This middle section of a servo body (200,000 a year) holds motor and angle sensor below and the gears above. In mm from the centre of the servo's bottom face, x toward the cable, it meets a cover at z 4.7 and a lid at z 25, takes four 2 mm through-screws at x ±17.6, y ±7.6, and passes a 41 x 20.5 cut-out. From below come a 17 x 18 motor (x -10, face z 21.7, 5 mm boss, M1.6 holes at y ±5.5, pinion to z 24.9), a 10 mm square sensor (x 10.25, face z 20, 4 mm bush, 3 mm shaft) and a board with its top at z 3.2; above, 1.46 mm gear pins start at x -10.6, z 26.1 and x -1, z 22, carrying wheels 16.2 across from z 24.9, with a 7.7 hollow up to z 29.6, and 15.6 across from z 23.3, with a 3.5 recess up to z 23.9, and the output's 5 mm bush, z 25.2 to 27.7, brings 150 N sideways.

Everything locates on one deck, 1.1 mm thick, so the motor, both pins and the output share one moulding. PA6 with 30% glass is stiff enough for that, and the piece is injection moulded, cored from both ends, with 1.3 mm walls.

The first pin stands almost over the motor's pinion. A 7 mm hood, open toward the wheel, covers the pinion and carries the pin in a 3.1 mm post. The seats are 1.445 mm, so the pins press in by 0.015, 3.5 and 1.9 mm deep.

The output runs on a 4.92 mm journal, which leaves 0.08 mm of play. At 150 N over 1.9 mm of contact it carries 16 MPa, and four ribs brace its foot. The journal is hollow for the sensor's shaft.

Below, a bore centres the sensor's bush, and one screw boss clamps its edge. Four rib feet set the board's height. A tapered rim above the upper seam centres the lid, notched where wheels pass.

The part in CadQuery (millimetres):

```python
"""Middle case."""

from math import radians, tan
import cadquery as cq

LENGTH = 40
WIDTH = 20
CORNER = 1.2
DRAFT = 0.5
FLARE = 0.1  # the draft makes the case so much wider a side at the lower seam
LOWER_SEAM, UPPER_SEAM = 4.7, 25
SEAM_BREAK = 0.12
BLEND, SMALL_BLEND, INSIDE_R = 0.4, 0.25, 0.3
WALL, TOP_WALL = 1.3, 1.1
FIT = 0.06  # play a side at moulded rims and pilots
LEAD_IN, SMALL_LEAD_IN = 0.3, 0.2
SLIP = 0.02
RIB = 0.9
SCREW_X, SCREW_Y = 17.6, 7.6
POST_R, TOP_POST_R = 2, 1.85
SCREW_CLEAR = 2.2
SCREW_PILOT = 1.6
TONGUE_W, TONGUE_H, TONGUE_SIDE, TONGUE_END = 0.5, 0.6, 29, 9  # stepped rim of the lower seam
TAB_LOW = 28.4
STAGES = [(9, 51, 0.3, 20, 9, 0.45, (0, 0.05)),
          (10, 45, 0.35, 25, 9.6, 0.3, (0, 0.05)),
          (10, 32, 0.45, 25, 9.6, 0.4, (0.01, 0.04)),
          (10, 27, 0.6, 25, 11.25, 0.35, (0.03, 0.03))]
CENTRES = [stage[4] for stage in STAGES]
OUTPUT_X = 10.25
MIDDLE_X = OUTPUT_X - CENTRES[3]
MOTOR_X = MIDDLE_X - CENTRES[0]
SHORT_PIN_X = MIDDLE_X - CENTRES[1]  # behind the motor's axis, so that gear 1 drops straight past the hood
WHEEL_1_Z = (23.3, 24.4)
END_PLAY = 0.2
PIN_HOLE, PIN_PLAY, PIN_PRESS = 1.5, 0.04, 0.015  # the pins run in the gears, slip into the top case and are pressed into the deck
PIN_D = PIN_HOLE - PIN_PLAY
PIN_SEAT = PIN_D - PIN_PRESS
SOCKET_LEAD_IN = 0.15
LONG_PIN_Z = (22, 37.1)
LONG_POST_TOP = 23.9
SHORT_PIN_Z = (26.1, 37.2)
SHORT_POST_TOP = 29.6
POST_D = 3.1
ROOM_1_D = 16.4
ROOM_2_D = 16.8
DECK, DECK_UNDER, SEAT, POT_SEAT = 23, 21.9, 21.7, 20
RIM_TOP, RIM_T, RIM_NOTCH = 26.5, 1, (6.4, 14.8)  # notches for the wheels: their width in the sides and in the end
HOOD_D, HOOD_CEILING, HOOD_TOP, HOOD_OPEN = 7, 25.4, 26.5, 1
PARTITION_T, PARTITION_LOW = 1.2, 15
STUB_D, STUB_BORE = 6.2, 3.2  # the boss that the output gear runs on
STUB_RIB_L, STUB_RIB_TOP, STUB_RIB_ANGLES = 9.8, 24.5, (-120, -60, 60, 120)
CRADLE_W, CRADLE_LOW = 7, 18
CLAMP_X, CLAMP_BOSS_D, CLAMP_LEDGE_W, CLAMP_DRAW = OUTPUT_X - 7.1, 4.2, 2, 0.1  # the boss ends short of the sensor's back, so that the screw bears on the sensor
BOARD_RIB_X = (2.5, 13)
BOARD_RIB_OVER = 0.6
BUSH_BORE = 5
BUSH_Z = (25.2, 27.7)
BUSH_PLAY = 0.08
MOTOR_D = 17
MOTOR_L = 18
MOTOR_BOSS_D = 5
MOTOR_SCREW_Y = 5.5
MOTOR_SCREW_D = 1.6
MOTOR_SCREW_HEAD = 3.2
POT_W = 10
POT_H = 4.6
POT_BUSH_D = 4
POT_BUSH_H = 2.6
BOARD_W = 17
MOTOR_GAP = 0.5  # air between the can and the board
BOARD_TOP = SEAT - MOTOR_L - MOTOR_GAP
POT_BACK = POT_SEAT - POT_H
HALF_L, HALF_W = LENGTH / 2 + FLARE, WIDTH / 2 + FLARE
SCREWS = [(sx * SCREW_X, sy * SCREW_Y) for sx in (-1, 1) for sy in (-1, 1)]
SIDES = (-1, 1)


def lean(height):
    """How far a drafted wall leans over that height."""
    return height * tan(radians(DRAFT))


def drafted(plan, root, tip, angle=DRAFT):
    """A sketch extruded from one height to another, narrowing toward its tip by the draft angle."""
    return cq.Workplane("XY", origin=(0, 0, root)).placeSketch(plan).extrude(tip - root, taper=angle)


def turned(*outline):
    """A solid of revolution about Z through (radius, height) points."""
    return cq.Workplane("XZ").polyline(outline).close().revolve(360, (0, 0, 0), (0, 1, 0))


def peg(diameter, root, tip, mouth=0.0):
    """A drafted round boss or core pin from its root to its tip; mouth flares the root, as the lead-in of a hole."""
    r, way = diameter / 2, 1 if tip > root else -1
    flare = [(r + mouth, root), (r, root + way * mouth)] if mouth else [(r, root)]
    return turned((0, root), *flare, (r - lean(abs(tip - root)), tip), (0, tip))


def socket(diameter, mouth, floor, lead_in=LEAD_IN):
    """A parallel seat with a lead-in at its mouth."""
    r, way = diameter / 2, 1 if floor > mouth else -1
    return turned((0, mouth), (r + lead_in, mouth), (r, mouth + way * lead_in), (r, floor), (0, floor))


def between_posts(length, width, post, corner=BLEND):
    """The inside of the case in plan: a rectangle less the four screw posts."""
    return (
        cq.Sketch()
        .rect(length, 2 * (SCREW_Y - post))
        .rect(2 * (SCREW_X - post), width)
        .clean()
        .vertices("not (<X or >X or <Y or >Y)")
        .fillet(post)
        .reset()
        .vertices("<X or >X or <Y or >Y")
        .fillet(corner)
        .reset()
    )


def rib(length, width, root, tip):
    return drafted(cq.Sketch().rect(length, width), root, tip)


def gear_room(play=0.0, corner=BLEND):
    """The inside of the top case at the upper seam, in plan."""
    shrink = 2 * (TOP_WALL + lean(TAB_LOW - UPPER_SEAM) + play)
    return between_posts(LENGTH - shrink, WIDTH - shrink, TOP_POST_R + play, corner)


inside = 2 * (HALF_L - WALL), 2 * (HALF_W - WALL)
waist = (LOWER_SEAM + UPPER_SEAM) / 2
outline = cq.Sketch().rect(2 * HALF_L, 2 * HALF_W).vertices().fillet(CORNER).reset()
case = drafted(outline, LOWER_SEAM, UPPER_SEAM).faces(">Z").edges().chamfer(SEAM_BREAK)

# A tapered rim round the sunken deck centres the top case; it is notched and scooped for the first two wheels
case = case.union(drafted(gear_room(SLIP), UPPER_SEAM, RIM_TOP, 6))
case = case.cut(drafted(gear_room(SLIP + RIM_T, SMALL_LEAD_IN), RIM_TOP, DECK))
for x in (SHORT_PIN_X, MIDDLE_X):
    for length, width in ((RIM_NOTCH[0], WIDTH), (WIDTH, RIM_NOTCH[1])):
        notch = cq.Workplane("XY", origin=(x, 0, UPPER_SEAM)).rect(length, width).extrude(RIM_TOP - UPPER_SEAM)
        case = case.cut(notch)
for x, diameter, floor in ((MIDDLE_X, ROOM_1_D, DECK), (SHORT_PIN_X, ROOM_2_D, WHEEL_1_Z[1])):
    case = case.cut(peg(diameter, UPPER_SEAM, floor).translate((x, 0, 0)))

# The core's top edges are rounded, so that it leaves no sharp inside corner
core = drafted(between_posts(*inside, POST_R), LOWER_SEAM, DECK_UNDER).faces(">Z").edges().fillet(INSIDE_R)
case = case.cut(core)

# Rebates for the cover's tongues
rebates = (
    cq.Sketch()
    .rect(TONGUE_SIDE + 4 * FIT, inside[1] + 2 * TONGUE_W)
    .push([(-inside[0] / 2, 0)])
    .rect(2 * TONGUE_W, TONGUE_END + 4 * FIT)
    .reset()
)
case = case.cut(drafted(rebates, LOWER_SEAM, LOWER_SEAM + TONGUE_H + 2 * FIT, 3))

# Under the deck: the motor's seat and the partition
seats = [(MOTOR_X, 0, MOTOR_BOSS_D / 2 + WALL), (MIDDLE_X, 0, POST_D / 2)]
seats += [(MOTOR_X, s * MOTOR_SCREW_Y, MOTOR_SCREW_HEAD / 2 + RIB + 2 * FIT) for s in SIDES]
for x, y, r in seats:
    case = case.union(cq.Workplane("XY", origin=(x, y, SEAT)).circle(r).extrude(DECK_UNDER - SEAT))
case = case.union(
    rib(PARTITION_T, inside[1] + WALL / 2, DECK_UNDER, PARTITION_LOW)
    .translate((MOTOR_X + MOTOR_D / 2 + 2 * FIT + PARTITION_T / 2, 0, 0))
)

# The sensor is piloted by its bush and clocked between a rib and the flat of a boss, whose screw clamps its edge on a ledge
case = (
    case
    .union(peg(CLAMP_BOSS_D, DECK_UNDER, POT_BACK + CLAMP_DRAW).translate((CLAMP_X, 0, 0)))
    .cut(rib(POT_W + 2 * FIT + 2 * lean(POT_H), POT_W, POT_BACK, POT_SEAT).translate((OUTPUT_X, 0, 0)))
    .union(peg(POT_BUSH_D + 2 * WALL, DECK_UNDER, POT_SEAT).translate((OUTPUT_X, 0, 0)))
    .union(rib(OUTPUT_X - CLAMP_X, CLAMP_LEDGE_W, DECK_UNDER, POT_SEAT).translate(((CLAMP_X + OUTPUT_X) / 2, 0, 0)))
    .union(rib(RIB, CRADLE_W, DECK_UNDER, CRADLE_LOW).translate((OUTPUT_X + (POT_W + RIB) / 2 + FIT, 0, 0)))
    .cut(peg(SCREW_PILOT + FIT, POT_BACK + CLAMP_DRAW, DECK - RIB, SMALL_LEAD_IN).translate((CLAMP_X, 0, 0)))
)

# Ribs end in feet below the seam, which seat the board clear of the motor
foot_top = LOWER_SEAM + TONGUE_H + END_PLAY
for x in BOARD_RIB_X:
    for s in SIDES:
        place = (x, s * (BOARD_W / 2 - BOARD_RIB_OVER / 2), 0)
        case = case.union(rib(WALL, BOARD_RIB_OVER + RIB, DECK_UNDER, foot_top).translate(place))
        case = case.union(rib(RIB, RIB, foot_top, BOARD_TOP).translate(place))

# The hood over the pinion is open toward gear 1 and carries the short pin
case = case.union(peg(HOOD_D, DECK, HOOD_TOP).translate((SHORT_PIN_X, 0, 0)))
case = case.cut(
    cq.Workplane("XY", origin=(MOTOR_X + HOOD_OPEN, 0, DECK))
    .box(HOOD_D, HOOD_D, HOOD_TOP - DECK, centered=(False, True, False))
)
case = case.cut(peg(MOTOR_BOSS_D + SLIP, DECK, HOOD_CEILING).translate((MOTOR_X, 0, 0)))
case = case.cut(socket(MOTOR_BOSS_D + SLIP, SEAT, DECK, SMALL_LEAD_IN).translate((MOTOR_X, 0, 0)))
for s in SIDES:
    case = case.cut(peg(MOTOR_SCREW_D + 4 * FIT, SEAT, DECK).translate((MOTOR_X, s * MOTOR_SCREW_Y, 0)))

# Posts into which the pins are pressed home
for x, root, mouth, floor in ((SHORT_PIN_X, HOOD_TOP, SHORT_POST_TOP, SHORT_PIN_Z[0]), (MIDDLE_X, DECK, LONG_POST_TOP, LONG_PIN_Z[0])):
    case = case.union(peg(POST_D, root, mouth).translate((x, 0, 0)))
    case = case.cut(socket(PIN_SEAT, mouth, floor, SOCKET_LEAD_IN).translate((x, 0, 0)))

# The ribbed boss that the output gear runs on
journal, shoulder, top = (BUSH_BORE - BUSH_PLAY) / 2, BUSH_Z[0] - END_PLAY, BUSH_Z[1] - LEAD_IN
for angle in STUB_RIB_ANGLES:
    case = case.union(
        cq.Workplane("XY")
        .box(STUB_RIB_L, RIB, STUB_RIB_TOP - DECK, centered=(False, True, False))
        .rotate((0, 0, 0), (0, 0, 1), angle)
        .translate((OUTPUT_X, 0, DECK))
    )
stub = turned((0, shoulder), (journal, shoulder), (journal, top - LEAD_IN), (journal - LEAD_IN, top), (0, top))
case = (
    case
    .union(peg(STUB_D, DECK, shoulder, SMALL_BLEND).translate((OUTPUT_X, 0, 0)))
    .union(stub.translate((OUTPUT_X, 0, 0)))
    .cut(peg(STUB_BORE + 2 * FIT, DECK_UNDER, top).translate((OUTPUT_X, 0, 0)))
    .cut(socket(POT_BUSH_D + SLIP, POT_SEAT, POT_SEAT + POT_BUSH_H + END_PLAY).translate((OUTPUT_X, 0, 0)))
)

# The screw holes are cored from both ends
for x, y in SCREWS:
    for mouth in (LOWER_SEAM, UPPER_SEAM):
        case = case.cut(peg(SCREW_CLEAR + 2 * lean(waist - LOWER_SEAM), mouth, waist).translate((x, y, 0)))

result = case
```
